After the main fuse, the battery's positive current must reach a circuit board that lies deeper in the cabinet.

Datum: an M8 stud's axis and the plane of its collar; x right, y up, depth rearward.
- Start: the collar, where the fuse is clamped on top.
- End: four M5 posts with 12 × 12 tops at x = 32, 51, 113 and 132, y = 100.2, depth 67. They share the current evenly.
- The plastic block round the stud fills everything behind the collar's plane up to y = 15.2.
- The negative bar lies at the posts' level, from x = 22 rightward, with its upper edge at y = 84.2. Keep at least 5 from it.
- Capacitors stand on the board above the posts, from x = -9.5 rightward, and reach 6 further forward than the posts' tops. Their lower edge is at y = 112.7.
- 240 A continuous at up to 60 V.
- 60,000 a year.

One piece of copper avoids a joint that would carry 240 A. It is 4 mm ETP, blanked, then folded twice on the brake, tumbled and tinned.

From the stud it runs 25 wide, 2.4 A/mm². It steps back 67 mm as soon as it is past the block, with 5 mm to spare, then rises to an arm across the posts. The bends have an inside radius of 5.

The arm is 20 wide and centred on the posts, which leaves 6 mm to the negative bar below and 2.5 mm to the capacitors above. That costs some density: 240 / 80 = 3.0 A/mm² up to the first post, and about 4 beside its 5.5 hole. It holds only for a short way, because each post takes 60 A off. The whole bar loses about 2.5 W.

The blank is an L, so blanks nest slantwise in the strip to save copper.

The model, in build123d:

```python
"""Plus busbar. The origin is the stud's axis in the collar's plane; z points forward, so the posts' tops lie at z = -67."""

from typing import NamedTuple
from build123d import *

def grid(xs, heights):
    return [(x, h) for h in heights for x in xs]


def row(middle, pitch, count):
    return [middle + pitch * (k - (count - 1) / 2) for k in range(count)]


def pair(half):
    return -half, half


CLEAR = {3: 3.4, 4: 4.5, 5: 5.5, 6: 6.6, 8: 9, 10: 11}
BACK_Y = 163


class Gland(NamedTuple):
    thread: float
    flats: float
    high: float
    cable: float
    nut_flats: float
    lip: float  # the seal beyond the dome nut
    spots: tuple


GLANDS = {
    "Battery gland": Gland(32, 42, 41.5, 25, 41, 2.3, ((-163, 58), (-108, 58))),
    "Signal gland": Gland(20, 27, 32.5, 13, 26, 0, tuple(grid(row(-22, 40, 3), [45]))),
    "AC gland": Gland(25, 33, 37.5, 17, 32, 0, tuple(grid(row(108.5, 50, 3), [45]))),
}
POWER_BOARD_T = 2
STANDOFF_L = 12
POWER_Y = BACK_Y - STANDOFF_L
POWER_TOP_Y = POWER_Y - POWER_BOARD_T
STAGES_X, SOLAR_H = 93, 231  # the middle of the boost stages and the legs; the solar posts
LEG_COLUMNS, PHASES_X = row(STAGES_X, 22, 6), row(STAGES_X, 44, 3)
LOW_ROW_H = 398
TOP_ROW_H = 462
BRIDGE_IGBTS = [(x, TOP_ROW_H, 0) for x in row(-73, 20, 8)]
TRANSFORMER_H, TRANSFORMER_X, TRANSFORMER_PITCH = 414, -81, 81
TRANSFORMERS = grid(row(TRANSFORMER_X, TRANSFORMER_PITCH, 2), [TRANSFORMER_H])
RELAY_BANK, RELAY_PITCH, RELAY_AISLE = (90.5, 382.5), 34, 3  # the two middle rows stand further apart, for two posts
PLUS_X, MINUS_X = (x for x, _ in GLANDS["Battery gland"].spots)
FUSE_LOW_H = 109
FUSE_SPAN = 50.8
FUSE_HIGH_H = FUSE_LOW_H + FUSE_SPAN
BAR_W, BAR_T, BAR_END, BAR_ARM_W, BAR_STEP_H = 25, 4, 10, 20, 182  # 240 A at 2.4 A/mm2
LUG_AXIS = 10  # a barrel's axis over the underside of its palm
SEAT_Y = GLANDS["Battery gland"].spots[0][1] + LUG_AXIS + BAR_T  # the battery cable's lug slides onto a separate terminal bar before the fuse, in line with its gland
MINUS_ARM_H, PLUS_ARM_H, TAIL_POST_H = 234, 260, 366
TAIL_PITCH = 19
POST_COLUMNS = [x + dx for x, _ in TRANSFORMERS for dx in pair(TAIL_PITCH / 2)]
BAR_POSTS, TAIL_POSTS = grid(POST_COLUMNS, (MINUS_ARM_H, PLUS_ARM_H)), grid(POST_COLUMNS, [TAIL_POST_H])
RAIL_SPOT = (103, 118)
TERMINAL_W = 10.2
TERMINALS = grid(row(RAIL_SPOT[0], TERMINAL_W, 12), [RAIL_SPOT[1]])  # grid, load, generator: L1, L2, L3, N each


class Fitted(NamedTuple):
    size: tuple  # (across, high) if round, else (long, wide, high)
    pins: list
    pin_d: float
    spots: dict  # by board


SENSOR_H, TANK_H, OUTLET_H = 250, 501, 578
BRIDGES_X = [x for x, _, _ in BRIDGE_IGBTS[::4]]
MAIN_POSTS = {
    "solar": grid((36, 76, 150, 110), [SOLAR_H]),  # plus and minus of each tracker
    "boost": [(66, SENSOR_H), (71, 314), (120, SENSOR_H), (137, 314)],  # to each inductor and back
    "secondary": [(x + dx, TANK_H) for x in BRIDGES_X for dx in (39, 56)],
    "leg": grid(LEG_COLUMNS[1::2], [(LOW_ROW_H + TOP_ROW_H) / 2]),
    "return": grid(LEG_COLUMNS[0::2], [OUTLET_H]),
    "outlet": grid([*LEG_COLUMNS[1::2], 168], [OUTLET_H]),  # L1, L2, L3, N
}
INLET_POSTS = grid(row(88, 36, 4), [573])
PORT_SPOT = (88, 232)
PORT_PITCH = 14
PORT_BARRIER_T = 1.6
PORT_WAYS = grid(row(0, PORT_PITCH, len(TERMINALS)), [0])
RELAYS_X, LOAD_SENSORS_X, LOAD_SENSOR_H = row(RELAY_BANK[0], RELAY_PITCH, 4), (77, 124, 47), 303
RELAYS_H = [h for half in row(RELAY_BANK[1], 2 * RELAY_PITCH + RELAY_AISLE, 2) for h in row(half, RELAY_PITCH, 2)]
FITTED = {
    "Bus capacitor": Fitted((35, 60), grid(pair(5), [0]), 1.8, {"Main board": grid(row(-51, 38, 4), (528, 566))}),
    "Battery capacitor": Fitted((10, 16), grid(pair(2.5), [0]), 0.8, {"DC-DC board": grid(row(-87, 11.5, 15), (277.5, 289))}),
    "Film capacitor": Fitted((42, 20, 35), grid(pair(18.75), [0]), 1.2, {"Main board": grid(PHASES_X, (333, 355))}),
    "Filter capacitor": Fitted((42, 20, 35), grid(pair(18.75), [0]), 1.2, {"Main board": grid(PHASES_X, [533])}),
    "Solar capacitor": Fitted((32, 14, 25), grid(pair(13.75), [0]), 1, {"Main board": grid([STAGES_X], (244, 259))}),
    "Resonant capacitor": Fitted((18, 11, 18.5), grid(pair(7.5), [0]), 0.8,
                                 {"Main board": [(x, 499.5, 90) for first in BRIDGES_X for x in row(first + 10, 12, 4)]}),
    "Safety capacitor": Fitted((32, 14, 25), grid(pair(13.75), [0]), 1, {"Filter board": grid(row(88, 40, 3), [480])}),
    "Current sensor": Fitted((22, 20, 12), grid(pair(7), row(-4.5, 3, 3)) + grid(row(0, 3.5, 3), [8]), 1.4,
                             {"Main board": grid((44, 142), [SENSOR_H]) + [(x, 558, 180) for x in PHASES_X],
                              "Filter board": [(x, LOAD_SENSOR_H, 90) for x in LOAD_SENSORS_X]}),
    "Relay": Fitted((32, 27, 28), grid(pair(11), pair(8)), 2.2, {"Filter board": grid(RELAYS_X, RELAYS_H)}),
    "Varistor": Fitted((23, 11, 28), grid(pair(5), [0]), 1, {"Filter board": grid(row(70, 28, 4), [456])}),
    "Solar varistor": Fitted((23, 14, 28), grid(pair(5), [0]), 1, {"Main board": grid((56, 130), [SOLAR_H]) + [(171, 238, 90)]}),
    "Power post": Fitted((12, 12, 10), grid(row(0, 4.5, 3), pair(4.5)), 1.8, {"DC-DC board": BAR_POSTS + TAIL_POSTS}),
    "Wire post": Fitted((9, 9, 8.5), grid(pair(3), pair(3)), 1.5,
                        {"Main board": sum(MAIN_POSTS.values(), []), "Filter board": INLET_POSTS}),
    "Port strip": Fitted((len(PORT_WAYS) * PORT_PITCH + PORT_BARRIER_T, 20, 22), [(x, h) for h in pair(4) for x, _ in PORT_WAYS], 2.2,
                         {"Filter board": [PORT_SPOT]}),
}
BAR_SEAT_Y = POWER_TOP_Y - FITTED["Power post"].size[2]


def folded(points, t, r=None):
    """The section of a sheet t thick whose middle runs through the points, with bends of inside radius r."""
    with BuildLine() as middle:
        FilletPolyline(points, radius=(r or t) + t / 2)
    with BuildSketch() as section:
        trace(middle.line, line_width=t)
    return section.sketch


def corners(sheet, t):
    """The edges that run through a sheet's thickness."""
    return sheet.edges().filter_by(GeomType.LINE).filter_by(lambda edge: round(edge.length, 3) == t)


x = PLUS_X
arm_h = PLUS_ARM_H

step, arm, low = BAR_STEP_H - FUSE_HIGH_H, arm_h - FUSE_HIGH_H, SEAT_Y - BAR_SEAT_Y
posts = [(column - x, arm) for column in POST_COLUMNS]
left, right = min(posts[0][0] - BAR_END, -BAR_W / 2), posts[-1][0] + BAR_END
with BuildPart() as bar:
    with BuildSketch(Plane.YZ):
        add(folded([(-BAR_END, BAR_T / 2), (step, BAR_T / 2), (step, low + BAR_T / 2), (arm, low + BAR_T / 2)], BAR_T, 1.25 * BAR_T))
    extrude(amount=BAR_W / 2, both=True)
    with Locations((left, arm, low)):
        Box(right - left, BAR_ARM_W, BAR_T, align=(Align.MIN, Align.CENTER, Align.MIN))
    fillet(corners(bar, BAR_T), BAR_T / 2)
    Hole(CLEAR[8] / 2)
    with Locations(posts):
        Hole(CLEAR[5] / 2)

result = bar.part
```
